- Job: a screen between the arc chute and the gas outlet of one breaker pole. It lets hot gas out, but keeps the arc from following it to the cable lug.
- Datum: height from the top of the live line terminal, on which the part stands; width about the pole's middle.
- Chute: seven steel plates, 2 mm thick at 7 mm pitch, the lowest with its underside at 9 mm. Their rear edges are 7 mm before the part. Gas also collects above the top plate.
- Outlet: an opening about 37 mm wide in the case wall behind, up to 74 mm high. A live lug 54 mm high stands beyond it.
- Pocket between the chute's sides and that wall: 2.4 mm deep, 52 mm wide, 79 mm high.
- Arc gas from faults up to 35 kA, at 480 V.
- Yearly need: 6,000.

This screen stands on a live terminal and close behind the plates that split the arc. In metal it could bridge them, so it is glass-polyester laminate, which insulates and resists arcs. It is flat and has many slots, so it is routed from 2 mm sheet, with a 3 mm carbide cutter that passes the 4 mm slots. A laser would char the edges, and char conducts.

The outline, 50 × 78.8 mm, fills the pocket's height with 0.2 mm to spare. It overlaps the case wall by about 6 mm on each side of the outlet, and the gas presses it against that wall. It needs no fastener.

There are nine rows of two slots, each 16 × 4 mm. The rows follow the plates' 7 mm pitch from a height of 13.5 mm. Six rows lie behind the six gaps and three above the top plate, so each gap has its own way out. The 3 mm webs between the lower seven rows stand behind steel plates, where they block little. Together the slots open 18 × 60.6 = 1,090 mm². They span 35 mm, inside the outlet's width.

The part in FreeCAD (millimetres):

```python
"""Vent plate. Slotted behind every gap of the arc plates, and above them. The gas rises on both its sides and leaves over the lug.
Here z counts from the breaker's back: the terminal's top, on which the plate stands, is at BAR_TOP = 26."""

import FreeCAD as App
import Part
from FreeCAD import Vector

PLAY = 0.2  # of pins and plates that move on cut or moulded faces
RAIL_TOP = 30
BUS_TOP = 59
PAN_T = 2.5
LINER_T = 0.5
MAIN_Z = RAIL_TOP + PAN_T + LINER_T
CASE_H = 110
CASE_ROOF = 5
CEILING = CASE_H - CASE_ROOF
BAR_TOP = BUS_TOP - MAIN_Z
CHUTE_T = 2
SPLITTER_Z = 35
SPLITTER_PITCH = 7
SPLITTER_T = 2
VENT_W, VENT_SLOT, VENT_WEB, VENT_ROWS = 50, (16, 4), 3, 9


def spaced(count, pitch):
    return [(k - (count - 1) / 2) * pitch for k in range(count)]


def slot(y, z):
    """Cutter for one slot along y, centred on (y, z), right through the plate."""
    length, width = VENT_SLOT
    r = width / 2
    a = length / 2 - r
    x = -CHUTE_T
    wire = Part.Wire([
        Part.LineSegment(Vector(x, y - a, z - r), Vector(x, y + a, z - r)).toShape(),
        Part.Arc(Vector(x, y + a, z - r), Vector(x, y + a + r, z), Vector(x, y + a, z + r)).toShape(),
        Part.LineSegment(Vector(x, y + a, z + r), Vector(x, y - a, z + r)).toShape(),
        Part.Arc(Vector(x, y - a, z + r), Vector(x, y - a - r, z), Vector(x, y - a, z - r)).toShape(),
    ])
    return Part.Face(wire).extrude(Vector(2 * CHUTE_T, 0, 0))


first = SPLITTER_Z + (SPLITTER_PITCH + SPLITTER_T) / 2
plate = Part.makeBox(CHUTE_T, VENT_W, CEILING - PLAY - BAR_TOP, Vector(-CHUTE_T / 2, -VENT_W / 2, BAR_TOP))
slots = [slot(y, first + k * SPLITTER_PITCH) for y in spaced(2, VENT_SLOT[0] + VENT_WEB) for k in range(VENT_ROWS)]

result = plate.cut(slots)
Part.show(result)
```
